A wafer robot's lift works inside a fixed upright tube, which keeps splashed water and slurry out; 200 tubes are needed a year. Heights here are from the tube's foot, which stands in a recess of 224.1 mm bore, 6.5 mm deep, and must seal there. Three lugs inside, with faces on a 217.9 mm circle, offer M4 threads at 30°, 90° and 150°, 16.5 mm up. Connector boxes with 68 × 44 mm openings are welded on at 60° and 120°, centred 39.5 mm up, and a grease gun must pass at 90°, 64 mm up. A sleeve of 227 mm bore slides outside; its lower edge rises to 385 mm in a crash. A lip seal for that sleeve sits in the tube's top, with a 217.9 mm leg and 4 mm standing proud, and a deck above can come down to 402 mm. The tube carries only itself and the seal's drag.

The tube has to seal at its foot, guide nothing, and leave room for a sleeve outside and lugs inside. That gives 224 mm outside and 218 mm inside: a 3 mm wall, with 1.5 mm of air to the sleeve all round.

It is turned from 6063 tube, which welds well to the boxes. Foot and bore are turned true after welding, so that the seal at the top runs concentric with the sleeve.

The height is 396.5 mm. The sleeve still overlaps by 11.5 mm in a crash at the top. With the 4 mm seal on, the deck clears it by 1.5 mm in a crash at the bottom.

An O-ring groove lies 3 mm above the foot. It squeezes a 2 mm cord to 1.5 mm and leaves 1.55 mm of wall, enough for a tube that carries no load. The foot's edge is chamfered 0.5 mm to enter the recess. Two windows, three 4.5 mm screw holes and a 10 mm grease port complete it.

CAD program (CadQuery, mm):

```python
"""Column. Turned from tube. It stands on its faced foot, centred by the recess, so the lip seal runs true in the sleeve.
The foot is z = 0; COLUMN_TOP, COLUMN_SCREW_Z, BOX_Z, NUT_Z and GREASE_Z count from 5.5 mm below it.

With its three screws out, and the plate that carries the cables' sockets passed in through its window, it slides up inside the raised sleeve, and bares the lift's belt, motor and guides."""

import cadquery as cq

CLEARANCE = {2: 2.4, 2.5: 2.9, 3: 3.4, 4: 4.5, 5: 5.5, 6: 6.6}
LEAD_IN = 0.5
MID_GAP = 1.5
MID_GROOVE = 2.5
COLUMN_D, COLUMN_WALL, COLUMN_Z, COLUMN_TOP = 224, 3, 5.5, 402  # wall and ends
COLUMN_BORE = COLUMN_D - 2 * COLUMN_WALL
COLUMN_SEAT, COLUMN_GROOVE_Z = (COLUMN_BORE - 1, COLUMN_D + 0.1), 3  # inner and outer diameter of the ring-shaped recess; the O-ring's height over the foot
COLUMN_GROOVE_D = COLUMN_SEAT[1] - 2 * MID_GAP
LUG_ANGLES = (30, 90, 150)
COLUMN_SCREW_Z = 22
BOX_ANGLE = 120
BOX_Z = 45
BOX_FACE = 120
BOX_W = 84
BOX_H = 60
BOX_RIM = 8
BREATHER_ANGLE = 60
GREASE_HOLE = 10
NUT_Z = 64
NUT_FLANGE_T = 11
GREASE_Z = NUT_Z + NUT_FLANGE_T / 2


def across(width, middle=0):
    return middle - width / 2, middle + width / 2


def turned(profile):
    """Revolves (diameter, z) corners about Z."""
    points = [(d / 2, z) for d, z in profile]
    return cq.Workplane("XZ").polyline(points).close().revolve(360, (0, 0, 0), (0, 1, 0))


def drill(body, z, angles, d, depth):
    """Drills the wall from outside, towards the axis."""
    drilled = cq.Workplane("YZ", origin=(COLUMN_D / 2, 0, z)).circle(d / 2).extrude(-depth)
    for angle in angles:
        body = body.cut(drilled.rotate((0, 0, 0), (0, 0, 1), angle))
    return body


BOX_WINDOW, BOX_CORNER = (BOX_W - 2 * BOX_RIM, BOX_H - 2 * BOX_RIM), 6

height, (low, high) = COLUMN_TOP - COLUMN_Z, across(MID_GROOVE, COLUMN_GROOVE_Z)
column = turned([(COLUMN_BORE, 0), (COLUMN_D - 2 * LEAD_IN, 0), (COLUMN_D, LEAD_IN), (COLUMN_D, low), (COLUMN_GROOVE_D, low), (COLUMN_GROOVE_D, high),
                 (COLUMN_D, high), (COLUMN_D, height), (COLUMN_BORE, height)])

# Two windows, the screws' holes, and the grease gun's port
window = (
    cq.Workplane("XZ", origin=(0, -BOX_FACE, BOX_Z - COLUMN_Z))
    .rect(*BOX_WINDOW)
    .extrude(-BOX_FACE / 2)
    .edges("|Y")
    .fillet(BOX_CORNER)
)
for angle in (BOX_ANGLE, BREATHER_ANGLE):
    column = column.cut(window.rotate((0, 0, 0), (0, 0, 1), angle + 90))
column = drill(column, COLUMN_SCREW_Z - COLUMN_Z, LUG_ANGLES, CLEARANCE[4], 2 * COLUMN_WALL)
column = drill(column, GREASE_Z - COLUMN_Z, [90], GREASE_HOLE, 2 * COLUMN_WALL)

result = column
```
